- What it does: a cross pin on a satellite's separation plunger. It keeps the plunger captive, ends its stroke both ways and carries an adjusting screw that works a switch lever.
- Datum: the plunger's axis; "in" is toward the satellite's middle, mm.
- Plunger: stainless, M2 thread reaching 3.7 beyond a 2.5 shoulder, square to this part.
- Rail slot: 4.2 wide, 6.6 long in the direction of travel, with round ends. It is open inward from 3.25 in, and its floor lies 3.25 out. Travel is 2.6.
- Switch lever: its middle lies 6.15 in. It is pressed by an M2 × 5 set screw parallel to the plunger, adjusted and then locked.
- Loads: spring 2.5 N, switch 0.4 N.
- Four to a satellite, one of them without a set screw; 8 a year.

A slot 6.6 long with 2.6 of travel leaves 4.0 for the pin, so the striker is plain 4 mm drawn bar. It has 0.2 of play across the slot, whose sides keep it from turning with the plunger.

I choose brass C360 because it taps cleanly and won't seize on the plunger's stainless thread.

The bar is cut to 12 and chamfered 0.3 at both ends. It reaches 2.75 out from the plunger's axis, which leaves 0.5 to the slot's floor, and 9.25 in. That puts 3.1 of bar beyond the set screw's axis.

Two M2 threads run right across, 6.15 apart, tapped in one jig so that they stay parallel. One takes the plunger and the other the set screw. The foot without a switch gets the same part with its second thread empty, which saves a variant.

The model, in FreeCAD:

```python
"""Striker. The cross pin that keeps a plunger captive and carries the set screw for its switch; the plunger's axis is x."""

import FreeCAD as App
import Part
from FreeCAD import Vector

LEAD_IN = 0.3  # chamfer of the bar's ends
SIDE = 100
RAIL = 8.5
HALF = SIDE / 2
RAIL_IN = HALF - RAIL
PLUNGER_AT = 44.75
STRIKER_D = 4
STRIKER_L = 12
STRIKER_TAIL = 2.75  # beyond the plunger's axis
SUB_MICROSWITCH_T = 5.8  # case thickness
SET_SCREW_REACH = PLUNGER_AT - RAIL_IN + SUB_MICROSWITCH_T / 2  # from the plunger's axis


striker = Part.makeCylinder(STRIKER_D / 2, STRIKER_L, Vector(0, 0, STRIKER_TAIL - STRIKER_L))
striker = striker.makeChamfer(LEAD_IN, [e for e in striker.Edges if isinstance(e.Curve, Part.Circle)])
for z in (0, -SET_SCREW_REACH):
    striker = striker.cut(Part.makeCylinder(1, 2 * STRIKER_D, Vector(-STRIKER_D, 0, z), Vector(1, 0, 0)))

result = striker.removeSplitter()
Part.show(result)
```
